One crane hook lifts a 1,200 kg generator set by an eye on top of a channel-shaped beam, and stiffeners inside the channel must bring the pull from its web into its two legs. From the underside of the web, the legs reach 85 mm down and stand 150.48 mm apart inside, with 9 mm inside bend radii; the eye stands across the beam at mid-length, while the legs end 408 mm to either side of it, just short of the posts' bolts at 437 mm. The eye brings 1,200 x 9.81 = 11.8 kN, each post half of that, and the first set is proof-lifted at twice the load; three stiffeners a set make 1,200 a year.

A pull in the middle of the web would bend the thin web across the 150 mm between the legs. A plate set crosswise under the load passes it to the legs in shear instead. One goes under the eye and one near each end of the legs, where the posts pull.

Each is a flat blank of 6.35 mm S235, laser-cut and welded in. It is 149.5 mm wide and 75 mm deep, which leaves 10 mm of leg free below it. The width has 1 mm of play: a folded channel can easily come out half a millimetre narrow, and a rib of the full 150.48 mm then jams between the legs before it reaches the web. The welds bridge the half millimetre that this leaves at each leg.

The upper corners are cut off by 10 mm to clear the 9 mm bends; square corners would keep the rib from seating against the web.

That leaves 65 mm of edge on each leg. Under the eye the shear is 5,900 / (65 x 6.35) = 14 MPa, or 29 MPa in the proof lift.

The part in build123d (millimetres):

```python
"""Beam rib. Carries the pull of the eye and of the posts from the beam's web into its legs."""

from build123d import *

Y = Vector(0, 1, 0)
THIN = 1.52
SHEET = 1.9
TANK_T = 2.28
PANEL_T = 2.66
SILL_T = 3.42
PLATE = 4.76
FOOT_T = 6.35
BEND_R = {THIN: 2, SHEET: 2.5, TANK_T: 2.5, PANEL_T: 3, SILL_T: 4, PLATE: 9, FOOT_T: 10}
POST_W = 160
BEAM_H = 90


def oblong(w, h, r=0, at=((0, 0),)):
    with BuildSketch() as sketch:
        with Locations(*at):
            RectangleRounded(w, h, r) if r else Rectangle(w, h)
    return sketch.sketch


def prism(section, axis, start, end, mode=Mode.ADD):
    """Extrudes a section along X (drawn in y, z), Y (x, z) or Z (x, y)."""
    plane = Plane.YZ.offset(start) if axis.X else Plane.XZ.offset(-start) if axis.Y else Plane.XY.offset(start)
    extrude(plane * section, amount=end - start, dir=axis, mode=mode)


def about(width, centre=0):
    return centre - width / 2, centre + width / 2


half, deep, snipe = POST_W / 2 - PLATE - 0.5, BEAM_H - 15, BEND_R[PLATE] + 1  # half a millimetre of play at each leg
with BuildPart() as part:
    prism(oblong(2 * half, deep, at=[(0, -deep / 2)]), Y, *about(FOOT_T))
    chamfer(part.edges().filter_by(Axis.Y).group_by(Axis.Z)[-1], snipe)

result = part.part
```
